- Body of a 64 g radio-controlled flapping butterfly; 400 a year, no moulds.
- Datum: x right, y forward, z up from the belly, in mm.
- Two servos, inserted from behind: level shafts through (±17, 0, 23), pointing back and outward 25° off the centre line. Cases 8 × 23, centred 7 below the shaft, end 23.5 ahead of the hub; ear faces at 10, holes 27 apart. Each reacts 0.25 N m in use and 0.37 N m stalled, when a wing is caught.
- Battery 11 wide, 15 high: y −36 to 6, underside z 3.4. A finger releases it rearward. Foam ahead, 2.8 thick when fitted.
- Circuit board 11.5 wide: y −34.5 to 7, underside z 28.4, 1.9 mm holes at (−3, 1) and (−3, −14). Plugs hang 5.7 below.
- Receiver 10 wide, on a pad at z 20.4.
- Nose guard seats at y 19: 2 mm peg at z 7, screw at z 12.5 driven from behind.

Angled pockets, a battery bay and a spring catch in one piece suit powder-printed PA12, which needs no mould or supports. It is built on its keel, so the catch bends along the layers.

Each servo slides into a pocket with 1 mm walls and 0.2 mm play, open outboard for cooling. Stalled at 0.37 N m, its ear screws carry 0.37 / 0.027 = 13.7 N each, into bosses 7 mm deep. A keel and a bridge, both 2 mm thick, tie the pockets together.

Jaws 11.8 mm apart guide the battery. Under it, a tongue 23 mm long and 1.7 mm thick ends in a hook that stands 2.2 mm high behind the battery. Pressing it clear strains a uniform strip by 1.5 × 1.7 × 2.2 / 23² = 1.1%; the taper from 9 to 5 mm lowers that.

The deck lies 8 mm below the board, leaving 2.3 mm under the plugs for wires. A 4.5 mm hole through the bulkhead lets a driver reach the nose screw, before the battery's foam is glued over it.

The part in build123d (millimetres):

```python
"""Servo frame."""

import math
from build123d import *

RIGHT, LEFT = SIDES = 1, -1
HUB_X = 17  # centre line to the middle of each servo arm's hub
AXIS_Z = 23  # above the belly
TOE = 25  # each shaft points back and outward by this angle
PILOT_D, PILOT_DEPTH, SCREW_HOLE, SCREW_SEAT_D = 1.35, 5.8, 1.9, 3.8
SERVO_W, SERVO_L = 8, 23
SERVO_DROP = 7  # from the shaft down to the middle of the case
SERVO_BASE = 23.5
SERVO_EAR = 10
EAR_PITCH = 27
WALL, PLAY, LEAD_IN = 1, 0.2, 0.3
FRAME_H, FRAME_BOSS_L, FRAME_WINDOW = 32, 7, (5.5, 4.5)
BRIDGE_Y, BRIDGE_T = (10, 14.5), 2  # rear edge at the middle, front edge
STEM_Y = (16, 19)  # the upright that closes the wedge
PEG_D = 2
PEG_Z = 7
NOSE_SCREW_Z = 12.5
DRIVER_HOLE = 4.5
POST_D = 4.2
BATTERY = (11, 42, 15)
BATTERY_Y = -15
BATTERY_Z = 3.4
BATTERY_REAR, BATTERY_FRONT = BATTERY_Y - BATTERY[1] / 2, BATTERY_Y + BATTERY[1] / 2
JAW_Y, JAW_W, JAW_WALL = (-20, -11), 14.8, 1.5
JAW_FLARE, BAY_PLAY = (0.9, 3), 0.8
FLOOR_W, FLOOR_T, FLOOR_RIB, TONGUE_ROOT = 9, 1.7, 1.6, -13  # behind its root the floor is a spring tongue
HOOK_W, HOOK_H, HOOK_TOP, HOOK_RAMP, HOOK_TIP = 5, 2.2, 1, 10, (1.5, 2.4)  # a fingertip presses it down with 3 N, at 0.9% of strain
BUMPER, BUMPER_SQUEEZE = (10, 13, 4), 1.2  # soft foam, which keeps the pack against the hook with 3 N and takes a nose-first landing
BULKHEAD_Y = (BATTERY_FRONT + BUMPER[2] - BUMPER_SQUEEZE, BRIDGE_Y[0] + PLAY)
DECK_T, DECK_LIP = 1.2, (1.7, 3.5)  # its end turns up to lead the pack in
DECK_Z = (BATTERY_Z + BATTERY[2] + BAY_PLAY, BATTERY_Z + BATTERY[2] + BAY_PLAY + DECK_T)
DECK_W, RAIL_T, RAIL_FRONT, KERB_H, RAIL_CAP = 12.2, 0.9, 2.8, 1.8, 1.5
RAIL_WINDOWS = [(-30.5, -21.5), (-9.5, 0.5)]
BOARD_Y = (-34.5, 7)
BOARD_T = 0.8
BOARD_Z = DECK_Z[1] + 8
BOARD_TOP = BOARD_Z + BOARD_T
BOARD_SCREWS = [(-3, 1), (-3, -14)]


def servo_place(side):
    """From the hub: X to the right along the level arm, Y forward along the shaft."""
    return Pos(side * HUB_X, 0, AXIS_Z) * Rot(0, 0, side * TOE)


def point(place, *xyz):
    return (place * Pos(*xyz)).position


def across(y):
    """A sketch plane square to Y; it extrudes toward the rear."""
    return Plane.XZ.offset(-y)


def both_sides(half):
    return half + [(-x, y) for x, y in reversed(half)]


EAR_HOLES = [(0, -SERVO_DROP + k * EAR_PITCH / 2) for k in (1, -1)]
POCKET_IN = -SERVO_W / 2 - PLAY  # the pocket's inboard face, from the shaft
FRAME_PILOTS = [*(Pos(x, y, BOARD_Z) for x, y in BOARD_SCREWS), *(servo_place(side) * across(SERVO_EAR).location * Pos(*hole) for side in SIDES for hole in EAR_HOLES)]


def on_frame(x, y):
    """A place beside the right servo, in the body's plan."""
    p = point(servo_place(RIGHT), x, y, 0)
    return p.X, p.Y


def wedge_side(y):
    """The place at y in the middle of the right pocket's inboard wall."""
    x0, y0 = on_frame(POCKET_IN - WALL / 2, SERVO_EAR)
    return x0 - (y - y0) * math.tan(math.radians(TOE)), y


def deck():
    """The channel over the battery, with the receiver in it and the board on its rails and two posts."""
    end, knee, front, kerb = BOARD_Y[0], BOARD_Y[0] + DECK_LIP[1], BULKHEAD_Y[1], DECK_Z[1] + KERB_H
    with BuildPart(mode=Mode.PRIVATE) as channel:
        with BuildSketch(Plane.YZ):
            Polygon((end, DECK_Z[0] + DECK_LIP[0]), (knee, DECK_Z[0]), (front, DECK_Z[0]), (front, kerb), (RAIL_FRONT, kerb), (RAIL_FRONT, BOARD_Z), (end, BOARD_Z), align=None)
            for y0, y1 in RAIL_WINDOWS:
                with Locations((y0, kerb)):
                    RectangleRounded(y1 - y0, BOARD_Z - RAIL_CAP - kerb, RAIL_CAP, align=Align.MIN, mode=Mode.SUBTRACT)
        extrude(amount=DECK_W / 2, both=True)
        with BuildSketch(Plane.YZ):
            Polygon((end, DECK_Z[1] + DECK_LIP[0]), (knee, DECK_Z[1]), (front, DECK_Z[1]), (front, BOARD_Z), (end, BOARD_Z), align=None)
        extrude(amount=DECK_W / 2 - RAIL_T, both=True, mode=Mode.SUBTRACT)
        with BuildSketch(Plane.XY.offset(DECK_Z[1])):
            with Locations(*BOARD_SCREWS):
                Circle(POST_D / 2)
        extrude(amount=BOARD_Z - DECK_Z[1])
    return channel.part


def battery_bay():
    """Two jaws, which are also the skids, and the floor, which ends in a spring tongue with a hook behind the pack."""
    outer, inner, under = JAW_W / 2, JAW_W / 2 - JAW_WALL, BATTERY_Z - FLOOR_T
    crest, tip = BATTERY_REAR - HOOK_TOP, BATTERY_REAR - HOOK_TOP - HOOK_RAMP
    with BuildPart(mode=Mode.PRIVATE) as bay:
        with BuildSketch(across(JAW_Y[1])):
            Polygon((inner, 0), (outer - LEAD_IN, 0), (outer, LEAD_IN), (outer, BOARD_TOP), (inner + LEAD_IN, BOARD_TOP), (inner, BOARD_TOP - LEAD_IN), align=None)
        extrude(amount=JAW_Y[1] - JAW_Y[0])
        with BuildSketch():  # the mouth is flared
            Polygon((inner, JAW_Y[0]), (inner + JAW_FLARE[0], JAW_Y[0]), (inner, JAW_Y[0] + JAW_FLARE[1]), align=None)
        extrude(amount=DECK_Z[0], mode=Mode.SUBTRACT)
        mirror(about=Plane.YZ)
        with BuildSketch():  # a bar ties the jaws, and a rib runs from it to the keel
            with Locations((0, TONGUE_ROOT)):
                Rectangle(2 * inner, JAW_Y[1] - TONGUE_ROOT, align=(Align.CENTER, Align.MIN))
                Rectangle(FLOOR_RIB, BULKHEAD_Y[0] - TONGUE_ROOT, align=(Align.CENTER, Align.MIN))
        extrude(amount=BATTERY_Z)
        with BuildSketch(Plane.XY.offset(under)):
            Polygon(*both_sides([(HOOK_W / 2, BATTERY_REAR), (FLOOR_W / 2, TONGUE_ROOT), (FLOOR_W / 2, BULKHEAD_Y[0])]), align=None)
        extrude(amount=FLOOR_T)
        with BuildSketch(Plane.YZ):  # the pack rides over the hook's ramp; its face is square
            Polygon((BATTERY_REAR, under), (BATTERY_REAR, BATTERY_Z + HOOK_H), (crest, BATTERY_Z + HOOK_H), (tip, HOOK_TIP[1]), (tip, HOOK_TIP[0]), align=None)
        extrude(amount=HOOK_W / 2, both=True)
    return bay.part


ear_face = Plane(servo_place(RIGHT) * across(SERVO_EAR).location)
width, middle = SERVO_W + PLAY + WALL, -(PLAY + WALL) / 2
heel = on_frame(POCKET_IN - WALL / 2, SERVO_EAR)
with BuildPart() as frame:
    with BuildSketch(ear_face):  # the screw bosses above and below the servo
        with Locations((middle, -SERVO_DROP)):
            RectangleRounded(width, FRAME_H, 1)
    extrude(amount=-FRAME_BOSS_L)
    with BuildSketch(ear_face):
        with Locations((middle, -SERVO_DROP)):
            RectangleRounded(width, SERVO_L + 2 * (PLAY + WALL), 0.5)
    extrude(amount=SERVO_EAR - SERVO_BASE)
    with BuildSketch(ear_face):  # the pocket, open outboard to cool the servo
        with Locations((POCKET_IN, -SERVO_DROP)):
            Rectangle(width, SERVO_L + 2 * PLAY, align=(Align.MIN, Align.CENTER))
    extrude(amount=SERVO_EAR - SERVO_BASE, mode=Mode.SUBTRACT)
    with BuildSketch(ear_face):
        with Locations((POCKET_IN - LEAD_IN, -SERVO_DROP)):
            Rectangle(width + 2 * LEAD_IN, SERVO_L + 2 * (PLAY + LEAD_IN), align=(Align.MIN, Align.CENTER))
    extrude(amount=-LEAD_IN, taper=45, mode=Mode.SUBTRACT)
    with BuildSketch(Plane(servo_place(RIGHT))):  # windows above and below the servo's motor
        with Locations((middle, (SERVO_EAR + FRAME_BOSS_L + SERVO_BASE) / 2)):
            RectangleRounded(*FRAME_WINDOW, WALL)
    extrude(amount=FRAME_H, both=True, mode=Mode.SUBTRACT)
    mirror(about=Plane.YZ)
    for z in (0, FRAME_H - BRIDGE_T):  # keel and bridge tie the two pockets
        with BuildSketch(Plane.XY.offset(z)):
            inner, outer = on_frame(POCKET_IN + WALL, SERVO_EAR), on_frame(SERVO_W / 2 - WALL, SERVO_EAR)
            tip = (outer[0] - (BRIDGE_Y[1] - outer[1]) * math.tan(math.radians(TOE)), BRIDGE_Y[1])
            with BuildLine():
                Polyline(*both_sides([heel, inner, outer, tip]))
                ThreePointArc(heel, (0, BRIDGE_Y[0]), (-heel[0], heel[1]))
            make_face()
        extrude(amount=BRIDGE_T)
    with BuildSketch(Plane.XY.offset(AXIS_Z - SERVO_DROP - SERVO_L / 2)):
        Polygon(*both_sides([wedge_side(y) for y in STEM_Y]), align=None)
    extrude(amount=DECK_Z[1] - (AXIS_Z - SERVO_DROP - SERVO_L / 2))
    with BuildSketch():  # the bulkhead ends the battery's bay
        Polygon(*both_sides([wedge_side(y) for y in BULKHEAD_Y]), align=None)
    extrude(amount=DECK_Z[1])
    with BuildSketch(Plane.XY.offset(DECK_Z[0])):  # the deck widens into both pockets
        Polygon(*both_sides([(DECK_W / 2, heel[1] - 2), heel, wedge_side(BULKHEAD_Y[1])]), align=None)
    extrude(amount=DECK_T)
    add(deck())
    add(battery_bay())
    with Locations(*FRAME_PILOTS):
        CounterSinkHole(PILOT_D / 2, PILOT_D / 2 + LEAD_IN, PILOT_DEPTH, 90)
    with BuildSketch(across(STEM_Y[1])):  # the nose guard's peg clocks it in a slot
        with Locations((0, PEG_Z)):
            SlotCenterToCenter(WALL, PEG_D + 2 * PLAY, rotation=90)
    extrude(amount=STEM_Y[1] - STEM_Y[0], mode=Mode.SUBTRACT)
    with Locations(across(STEM_Y[0])), Locations((0, NOSE_SCREW_Z)):  # its screw is reached through the battery's bay
        CounterBoreHole(SCREW_HOLE / 2, SCREW_SEAT_D / 2, WALL, STEM_Y[1] - STEM_Y[0])
    with BuildSketch(across(BULKHEAD_Y[1])):
        with Locations((0, NOSE_SCREW_Z)):
            Circle(DRIVER_HOLE / 2)
    extrude(amount=BULKHEAD_Y[1] - BULKHEAD_Y[0], mode=Mode.SUBTRACT)

result = frame.part
```
